- The upper drive-end bearing of a Roots booster sits far above its oil. This part catches oil dripping from the cover's crown and leads it to that bearing.
- Datum: outer face of the bearing's retainer, on the shaft axis.
- The retainer is 8 mm thick. Its oil inlet is a 10 mm hole, 45.5 mm above the axis. Two of its M8 screws, 35.4 mm above the axis and 35.4 mm to either side, can hold the part.
- Oil drips from two ribs that together span 36 mm, 82 mm above the axis.
- Room: the cover's end wall is 50 mm from the datum. A 58 mm nut turns on the shaft below.
- Load: its own weight and the oil. Oil mist up to 90 °C.
- One per pump, 400 a year.

Oil has to be gathered over a wide area and delivered into one 10 mm hole. A vee of bent sheet does both. It is laser cut from 1.5 mm DC01 steel, which bends easily and needs no coating in oil.

- **Vee:** each wing rises 30° from the keel. The open top is about 62 mm wide, so it reaches well past both ribs.
- **Fall:** the keel slopes 10° down toward the retainer, so oil runs in by itself.
- **Length:** 46 mm, which leaves about 4 mm to the cover's wall.
- **Spout:** a narrow tongue runs 7 mm into the retainer's hole. Without it, oil would run down the retainer's face.
- **Ears:** two 18 mm ears are bent down flat on the retainer and go under screws that are there anyway.
- **Height:** the keel's underside passes about 16 mm above the turning nut.

The ears are bent first, then the keel.

The part in FreeCAD (millimetres):

```python
"""Oil trough. A vee that falls toward the retainer's top hole; x = 0 is the retainer's face, on the shaft's axis."""

import math
import FreeCAD as App
import Part
from FreeCAD import Vector

CAST_FILLET = 5
DIAGONALS = (4, 45)  # a square of screws: their number, and the angle of the first
CLEAR = {5: 5.5, 6: 6.6, 8: 9, 10: 11}
RETAINER_CIRCLE = 100
RETAINER_THREAD = 8
TROUGH_T, TROUGH_BEND, TROUGH_L, TROUGH_WING, TROUGH_KEEL = 1.5, 1.5, 46, 35, 45.5
TROUGH_FALL, TROUGH_VEE, TROUGH_EAR_W, SPOUT_L, SPOUT_WING = 10, 30, 18, 7, 2

X, Y, Z = Vector(1, 0, 0), Vector(0, 1, 0), Vector(0, 0, 1)


def polar(radius, angle):
    return radius * math.cos(math.radians(angle)), radius * math.sin(math.radians(angle))


def circle_of(diameter, count, start):
    return [polar(diameter / 2, start + 360 * k / count) for k in range(count)]


RETAINER_SCREWS = circle_of(RETAINER_CIRCLE, *DIAGONALS)


def face(*points):
    return Part.Face(Part.makePolygon([*points, points[0]]))


def plate(*corners):
    """A flat of the sheet through corners (u, v) or (u, v, radius)."""
    solid = face(*(Vector(c[0], c[1], 0) for c in corners)).extrude(Vector(0, 0, TROUGH_T))
    for u, v, radius in (c for c in corners if len(c) == 3):
        edges = [e for e in solid.Edges if all(math.hypot(p.X - u, p.Y - v) < 1e-5 for p in e.Vertexes)]
        solid = solid.makeFillet(radius, edges)
    return solid


def trough_folds():
    """The underside of one wing, the root of its ear in that plane, and the angle that lays the ear on the retainer."""
    wing = (
        App.Placement(Vector(0, 0, TROUGH_KEEL), App.Rotation(Y, -TROUGH_FALL))
        * App.Placement(Vector(), App.Rotation(X, TROUGH_VEE))
        * App.Placement(Vector(0, 0, -TROUGH_BEND - TROUGH_T), App.Rotation())
    )
    x_dir, y_dir, z_dir = (wing.Rotation.multVec(axis) for axis in (X, Y, Z))
    across = TROUGH_WING - TROUGH_EAR_W / 2
    out = (TROUGH_T + TROUGH_BEND * (1 + z_dir.x) - wing.Base.x - across * y_dir.x) / x_dir.x
    root = App.Placement(Vector(out, across, 0), App.Rotation(Z, math.degrees(math.atan2(y_dir.x, x_dir.x))))
    return wing, root, math.degrees(math.acos(-z_dir.x))


def trough_flats():
    """The wing with its half of the spout, the ear, and the place of the ear."""
    wing, root, angle = trough_folds()
    half = TROUGH_EAR_W / 2
    inner, outer = (root.multVec(Vector(0, side * half, 0)) for side in (-1, 1))
    place = (
        wing * root
        * App.Placement(Vector(0, 0, -TROUGH_BEND), App.Rotation(Y, -angle))
        * App.Placement(Vector(0, 0, TROUGH_BEND), App.Rotation())
    )
    screw = place.inverse().multVec(Vector(TROUGH_T, *RETAINER_SCREWS[0]))
    ear = plate((0, -half), (0, half), (screw.x - half, half, CAST_FILLET), (screw.x - half, -half, CAST_FILLET))
    ear = ear.cut(Part.makeCylinder(CLEAR[RETAINER_THREAD] / 2, TROUGH_T, Vector(screw.x, screw.y, 0)))
    flat = plate(
        (-SPOUT_L, 0),
        (TROUGH_L, 0),
        (TROUGH_L, outer.y, CAST_FILLET),
        (outer.x, outer.y),
        (inner.x, inner.y),
        (inner.x + TROUGH_T, inner.y - TROUGH_T),
        (0, SPOUT_WING),
        (-SPOUT_L, SPOUT_WING),
    )
    return flat, ear, place


(wing, root, angle), (flat, ear, place) = trough_folds(), trough_flats()
hinge = wing * root

# the bend along the keel, from the wing to the middle plane
keel = face(
    Vector(-SPOUT_L, 0, 0),
    Vector(TROUGH_L, 0, 0),
    Vector(TROUGH_L, 0, TROUGH_T),
    Vector(-SPOUT_L, 0, TROUGH_T),
).revolve(Vector(0, 0, TROUGH_BEND + TROUGH_T), -X, TROUGH_VEE)

# the bend from the wing to the ear
bend = face(
    Vector(0, -TROUGH_EAR_W / 2, 0),
    Vector(0, TROUGH_EAR_W / 2, 0),
    Vector(0, TROUGH_EAR_W / 2, TROUGH_T),
    Vector(0, -TROUGH_EAR_W / 2, TROUGH_T),
).revolve(Vector(0, 0, -TROUGH_BEND), -Y, angle)

side = flat.transformed(wing.toMatrix()).multiFuse([
    keel.transformed(wing.toMatrix()),
    bend.transformed(hinge.toMatrix()),
    ear.transformed(place.toMatrix()),
]).removeSplitter()
trough = side.fuse(side.mirror(Vector(), Y)).removeSplitter()

result = trough
Part.show(result)
```
